Two sealed ultrasonic sensors, 21 mm across and 30 mm apart, look out of a cleaning robot's left rear corner, and this part holds them and finishes the opening round them. Measured from the middle of its seat, the side panel there is curved to a radius of about 185 mm and leans in by 4.4 degrees; the seat is a recess 1.5 mm deep with room for 87 × 49 mm and corners of about 13 mm, and inside it the panel has an opening of about 66 × 30 mm. Both sensors must point the same way, square to the skin at the middle, and stay put when the robot is wiped down or brushed against; 4,000 are needed a year.

A flat plate would stand out of a panel curved this much, so the plate follows the skin inside and out and is 1.5 mm thick, which makes it flush. That leaves a band about 9 mm wide round the opening for adhesive, and no screw shows.

A 1.5 mm plate alone cannot aim a sensor. Each one sits in a round boss, 24 mm across, that reaches 9.5 mm behind the face. Both bosses are square to the middle of the plate, not to the local curve, so the sensors look parallel. The bores are 21.07 mm at the face and 21.25 mm at the back: close where it shows, tapered for the core. They are wider than the sensor all the way and have no shoulder, so the boss only aims it; glue in the gap holds it.

It is moulded in ABS like the panel. The boss roots are rounded by 0.75 mm. The gate is on the end of a boss, where its stub touches neither seat nor sensor.

The part in CadQuery (millimetres):

```python
"""Rear plate left. The origin is the middle of its outer face, 1.5 in front of the seat's floor; x runs toward the robot's rear, y up the skin and z out of it."""

import math
import cadquery as cq

TAPER, DRAFT = 4.4, 1
FOOT_Z = 215
BODY_CORNER = 180  # plan radius of the body's rear corners at FOOT_Z
PANEL_PROUD = 8
SONAR_Z, SONAR_D, SONAR_PITCH, PLATE_T = 251, 21, 30, 1.5
SONAR_BOSS = (SONAR_D + 3, 9.5)  # across, and how far it reaches behind the plate's face
PLATE = (88, 50, 14)
BOTH = (1, -1)


def tan(degrees):
    return math.tan(math.radians(degrees))


def pad(w, h, r):
    return cq.Sketch().rect(w, h).vertices().fillet(r)


def body(inset=0, reach=60):
    """The body's conical rear corner, seen from the plate, with its skin moved inward by inset."""
    radius = BODY_CORNER + PANEL_PROUD - (SONAR_Z - FOOT_Z) * tan(TAPER)
    up = cq.Vector(0, math.cos(math.radians(TAPER)), math.sin(math.radians(TAPER)))
    out = cq.Vector(0, -up.z, up.y)
    cone = cq.Solid.makeCone(
        radius - inset + reach * tan(TAPER),
        radius - inset - reach * tan(TAPER),
        2 * reach,
        out * -radius - up * reach,
        up,
    )
    return cq.Workplane(obj=cone)


w, h, r = PLATE
boss, reach = SONAR_BOSS
spots = [(s * SONAR_PITCH / 2, 0) for s in BOTH]

patch = (
    cq.Workplane("XY", origin=(0, 0, -14))
    .placeSketch(pad(w - 0.6, h - 0.6, r))
    .extrude(20, taper=DRAFT)
    .intersect(body())
    .cut(body(PLATE_T))
)

# sonar bosses, rounded where they meet the back of the plate
bosses = (
    cq.Workplane("XY", origin=(0, 0, -reach))
    .pushPoints(spots)
    .circle(boss / 2)
    .extrude(reach + 1, taper=-DRAFT)
    .intersect(body(PLATE_T / 2))
)
patch = (
    patch.union(bosses)
    .edges(cq.selectors.BoxSelector((-30, -15, -9), (30, 15, 1), boundingbox=True))
    .fillet(PLATE_T / 2)
)

# sonar bores
bores = (
    cq.Workplane("XY", origin=(0, 0, -reach))
    .pushPoints(spots)
    .circle((SONAR_D + 0.25) / 2)
    .extrude(12, taper=0.55)
)

# notch in the lower edge
notch = (
    cq.Workplane("XY", origin=(0, -h / 2, 2))
    .placeSketch(pad(10, 3, 1))
    .extrude(-6, taper=DRAFT)
)

result = patch.cut(bores).cut(notch)
```
